Something has to join a lead screw to a syringe's plunger. Datum: their common axis, z towards the back.

The block runs 25 mm to and fro in an aluminium channel 16 wide, with corners of 3.2 mm radius. The channel's floor is at z = 8, and it is open at the other side, where the syringe is taken out by hand once the hatch and its retainer are unscrewed. The block must also keep the screw from turning.

The screw ends in an M4 stud with 6 mm to spare beyond its lock nut. The plunger has a 3 mm rod and a button 8 across and 3 thick. A 4 mm steel pin, 24 long and grooved for half its length to grip in a 4 mm hole, is to stand in the block and reach z = 21 through a slot 5 wide along the middle of the channel's floor, to trip a sensor.

Force is 40 N, with peaks of 50, both ways at 12 mm/s. Each millimetre moves 16.7 microlitres, so lost motion counts. 800 a year, no lubrication.

Running dry in aluminium points to acetal, milled because the number is small. The block is 24 long and 15.5 wide, with 0.25 mm to each wall and to the floor. That lets it slide while the walls stop it from turning. Its corners have a 3.5 mm radius, so it can reach the end of the channel.

The button drops into a slot across the block, and the rod into a narrower one through a 4 mm lip. Both are open on the syringe's side, so the plunger lifts out of the block without tools. The cross slot is 3.1 wide: 0.1 mm of play, or 1.7 microlitres. At 50 N the lip carries about 50 / 31 = 1.6 MPa under the button.

An M4 thread cut in acetal would wear and creep under a reversing load, so the other end has a 5.6 mm hole, 8.5 deep, for a brass heat-set insert. The sensor's pin stands between the two, 12 mm from the end.

The part in CadQuery (millimetres):

```python
"""Coupling block. It joins the lead screw to the plunger and keeps the screw from turning; z = 0 is their axis."""

import cadquery as cq

PIN_D = 4
PUMP_AXIS_Z = 15
CHANNEL_W = 16
CHANNEL_DEEP = 23
BLOCK_L = 24
BLOCK_TOP_Z = 8
BLOCK_PLAY = 0.25
BLOCK_R = 3.5
BLOCK_LIP = 4
BLOCK_FLAG_X = 12
SYRINGE_PLAY = 0.1
INSERT = (5.6, 8)
INSERT_HOLE_DEEP = 8.5
PLUNGER_D = 3
PLUNGER_BUTTON = (8, 3)


def block_slots(top):
    """A slot across for the plunger's button and one along for its rod, each with its floor over the axis."""
    across_w = PLUNGER_BUTTON[1] + SYRINGE_PLAY
    across = (
        cq.Workplane("XY", origin=(BLOCK_LIP + PLUNGER_BUTTON[1] / 2, 0, top))
        .slot2D(CHANNEL_W + PLUNGER_D + across_w, across_w, 90)
        .extrude(PLUNGER_BUTTON[0] / 2 + 0.2 - top)
    )
    along_w = PLUNGER_D + 0.4
    along = (
        cq.Workplane("XY", origin=(BLOCK_LIP / 2 - 1, 0, top))
        .slot2D(BLOCK_LIP + 2 + along_w, along_w)
        .extrude(PLUNGER_D / 2 + 0.2 - top)
    )
    return across.union(along)


top, bottom = BLOCK_TOP_Z - PUMP_AXIS_Z, CHANNEL_DEEP - BLOCK_PLAY - PUMP_AXIS_Z
coupling = (
    cq.Workplane("XY", origin=(BLOCK_L / 2, 0, top))
    .rect(BLOCK_L, CHANNEL_W - 2 * BLOCK_PLAY)
    .extrude(bottom - top)
    .edges("|Z")
    .fillet(BLOCK_R)
)
flag_hole = cq.Workplane("XY", origin=(BLOCK_FLAG_X, 0, top)).circle(PIN_D / 2).extrude(bottom - top)
insert_hole = cq.Workplane("YZ", origin=(BLOCK_L, 0, 0)).circle(INSERT[0] / 2).extrude(-INSERT_HOLE_DEEP)

result = coupling.cut(flag_hole).cut(block_slots(top)).cut(insert_hole)
```
